- Hollow shaft of a robot joint's motor. It drives a strain wave gear in front, carries a brake behind, and lets a cable tube pass through.
- Levels in mm from the joint's centre, positive toward the gear:
  - gear cam, bore 35: −5.6 to 12.4, for a 3 mm key, with a 1.5 mm circlip in front
  - shaft seal, 40 diameter: −13.1 to −9.1
  - ball bearings, bore 40, 7 wide: rear faces at −21.1 and −66.4
  - rotor sleeve, bore 43: −46.4 to −25.1, fitted from behind
  - brake disc, bore 40, for a 3 mm key: −88.6 to −69.1
  - encoder ring, bore 40: −93.2 to −88.6, with a set screw that must find the same angle again
  - bearing 32 outside, 4 wide, between shaft end and cable tube: from −93.2
- The tube is up to 26 across and turns 120 times slower.
- 1900 rpm; peak torque 12 N m, brake 5 N m. Gear grease in front. 400 a year.

Seats on one axis, a running seal and two keys call for steel. C45 turns well and can be hardened where the seal runs. Hollow bar saves drilling the 28 mm bore, which leaves 1 mm round the cable tube.

Diameters fall from a collar toward both ends, so each piece slides on from its own side. The 47 mm collar stops the rotor sleeve. The body behind it is 42.96, which leaves a bond gap, and the journals are ground to 40. The front seat is 35.01 for a light press.

The wall at the front is 3.5, and 1.7 under the keyway. Peak torque puts 12,000 / 17.5 = 686 N on the key. With about 7 mm of straight flank 1.2 high, that is 82 MPa, fine for C45.

Both keyways and a 0.4 mm flat for the encoder's screw lie on one side, so they are milled without turning the shaft. A 32.04 counterbore at the rear holds the tube's bearing.

The part in CadQuery (millimetres):

```python
"""Large motor shaft."""

import cadquery as cq

# skin
front = 52  # where the band begins
band = 46
# coupling of a spigot in a socket
socket_depth = 16
# crossed roller bearing
roller_w = 13
hub_web = 13
plate_t = 5
# strain wave cup set
spline_w = 17
cup_l = 28.6
gear_m = 6
# frameless motor
stack = 25
winding = 6.5
shield_t = 5
# motor shaft and cable tube
shaft = 40
shaft_bore = 28
bearing_w = 7
bearing_back = 16.5  # from the gear's seat
key = 3
key_l = 10
clip_groove = 33  # DIN 471
clip_t = 1.5
tube_bearing_od = 32
# brake and drive board
brake_h = 20

LEAD_IN, BREAK = 0.5, 0.3  # chamfers
GLUE_GAP = 0.04
CAM_PRESS = 0.01
RING_FLANGE = 3
MAGNET_OVERHANG = 2
SHIELD_PILOT = 2
SHIM_T, SHIELD_LIP, TUBE_BEARING_W, TUBE_BEARING_FLOAT = 1, 1.2, 4, 0.5
STANDOFF_L = 6
BOARD_T = 1.6
MAGNET_T = 3.4
MAGNET_GAP = 1.4
RING_FLAT = 0.4
KEY_DEPTH = 1.8  # DIN 6885, in the shaft

cam_seat = shaft - 5
shaft_body = shaft + 3

# levels along the axis, from the output back
z_out = front + band
z_floor = z_out - socket_depth
z_web = z_floor - hub_web
z_ring = z_web - 1
z_roller_front = z_ring - gear_m - RING_FLANGE
z_roller = z_roller_front - roller_w
z_cup = z_roller - plate_t
z_spline = z_cup - cup_l
z_seat = z_spline - spline_w
z_cam = z_seat - 1
z_bearing = z_seat - bearing_back
z_stack = z_bearing - 1.5 - winding
z_rotor = z_stack + MAGNET_OVERHANG
z_winding = z_stack - stack - winding
z_can_end = z_winding - 1 - SHIELD_PILOT
z_shield = z_can_end - shield_t
z_rear_bearing = z_shield + SHIELD_LIP + SHIM_T
z_brake = z_shield - brake_h
z_board = z_brake - STANDOFF_L - BOARD_T
z_shaft_end = z_board + BOARD_T + MAGNET_GAP
z_keys = ((z_cam + z_spline) / 2, z_shield - brake_h / 2)


def outline(*corners):
    """A half section as (radius, z), from corners (diameter, z) or (diameter, z, chamfer)."""
    points = [cq.Vector(c[0] / 2, c[1]) for c in corners]
    out = []
    for k, (point, corner) in enumerate(zip(points, corners)):
        neighbours = (points[k - 1], points[(k + 1) % len(points)])
        out += [point + (n - point).normalized() * corner[2] for n in neighbours] if len(corner) > 2 else [point]
    return [(round(p.x, 4), round(p.y, 4)) for p in out]


body, floor = shaft_body - GLUE_GAP, z_shaft_end + TUBE_BEARING_W + TUBE_BEARING_FLOAT
tip, shoulder, seat = z_spline + clip_t + 3, z_rear_bearing + bearing_w, tube_bearing_od + GLUE_GAP
collar = z_rotor + 2  # the rotor's sleeve sits against it

motor_shaft_outline = outline(
    (shaft_bore, tip, BREAK),
    (cam_seat + CAM_PRESS, tip, LEAD_IN),
    (cam_seat + CAM_PRESS, z_cam),
    (shaft, z_cam, LEAD_IN),
    (shaft, z_bearing),
    (shaft + 2, z_bearing),
    (shaft + 2, collar + 2),
    (shaft + 7, collar + 2, BREAK),
    (shaft + 7, collar, BREAK),
    (body, collar),
    (body, shoulder, LEAD_IN),
    (shaft, shoulder),
    (shaft, z_shaft_end, LEAD_IN),
    (seat, z_shaft_end, BREAK),
    (seat, floor),
    (shaft_bore, floor),
)

result = cq.Workplane("XZ").polyline(motor_shaft_outline).close().revolve(360, (0, 0, 0), (0, 1, 0))

# circlip groove
result = result.cut(
    cq.Workplane("XY", origin=(0, 0, z_spline)).circle(shaft / 2).circle(clip_groove / 2).extrude(clip_t + 0.1)
)

# the keyways for the wave generator and the brake
for d, z in zip((cam_seat, shaft), z_keys):
    result = result.cut(
        cq.Workplane("YZ", origin=(KEY_DEPTH - d / 2, 0, z)).slot2D(key_l, key, 90).extrude(-key)
    )

# the flat for an encoder ring's set screw
result = result.cut(
    cq.Workplane("XY", origin=(-shaft / 2, 0, z_shaft_end))
    .box(2 * RING_FLAT, shaft, MAGNET_T, centered=(True, True, False))
)
```
